This screw sets the idle of a slide carburettor. Its tip stands in a groove of the slide, where it is the closed stop, keeps the slide from turning and stops it falling out.

- The hole lies 22 degrees from the slide's axis. From its outer face: 5 mm bore to 5.5 mm deep, M3 x 0.5 thread from 6.1 to 14.5, then 2.5 mm until it opens into the slide's bore.
- At 19.5 mm deep the hole's axis is 4.5 mm from the slide's axis. The tip's end must reach that point, without touching the groove's floor at 2.8 mm.
- Groove width 2.4 mm.
- Two turns must move the slide at least 0.8 mm.
- Throttle force up to 20 N, repeated.
- No air leak; the setting must hold under vibration. Set by screwdriver.
- 5,000 a year.

The tip is hit by the slide at every closing, so I use steel: free-cutting bar, turned and blackened. It ends in a half ball of 2.3 mm diameter, which meets the groove's end cleanly at the 22 degree angle. In the 2.4 mm groove it leaves 0.1 mm of play, so the slide can hardly turn. At the normal setting the ball clears the groove's floor by 0.55 mm, and two turns further in by about 0.2 mm.

Those two turns advance the screw 1 mm, which moves the slide 1 x cos 22° = 0.93 mm.

About 7 mm of M3 thread is engaged, ample for 20 N, and the 2.5 mm bore backs the tip against side load. The 4.9 mm head carries a 3.2 x 1 O-ring in a groove, squeezed 15% in the 5 mm bore. It keeps air out and stops the screw from creeping. The slotted face stands 0.5 mm proud, easy to find with a screwdriver.

CAD program (FreeCAD, mm):

```python
"""Idle screw; z runs from its slotted face towards the tip, and the hole's outer face is at z = 0.5 at the normal setting."""

import math

import FreeCAD as App
import Part
from FreeCAD import Vector

STOP_D = 2.3
IDLE_L = 20
NEEDLE_GROOVE = (3.3, 2.2, 1.3)
SLOT_W = 0.7
SLOT_DEPTH = 1.2
NEEDLE_HEAD = [(4.5, 4.4), (4.9, 4.2), (4.9, 0)]
MAIN_RELIEF = (2.3, 4.4, 1.3)
IDLE_SCREW = [(STOP_D, 13.9), (3, 13.5), (3, 4.4), *NEEDLE_HEAD, (0, 0)]


def groove(d, z, width):
    base = Vector(0, 0, z)
    return Part.makeCylinder(20, width, base).cut(Part.makeCylinder(d / 2, width, base))


stop_r = STOP_D / 2
stop_mid = stop_r * math.sqrt(0.5)

tip = Vector(0, 0, IDLE_L + stop_r)
stop_edge = Vector(stop_r, 0, IDLE_L)
stop_arc = Part.Arc(tip, Vector(stop_mid, 0, IDLE_L + stop_mid), stop_edge).toShape()
outline = Part.makePolygon([stop_edge, *[Vector(d / 2, 0, z) for d, z in IDLE_SCREW], tip])
profile = Part.Face(Part.Wire([stop_arc, *outline.Edges]))

screw = profile.revolve(Vector(0, 0, 0), Vector(0, 0, 1), 360)
screw = screw.cut(groove(*NEEDLE_GROOVE))
screw = screw.cut(groove(*MAIN_RELIEF))
screw = screw.cut(Part.makeBox(6, SLOT_W, 2 * SLOT_DEPTH, Vector(-3, -SLOT_W / 2, -SLOT_DEPTH)))

result = screw.removeSplitter()
Part.show(result)
```
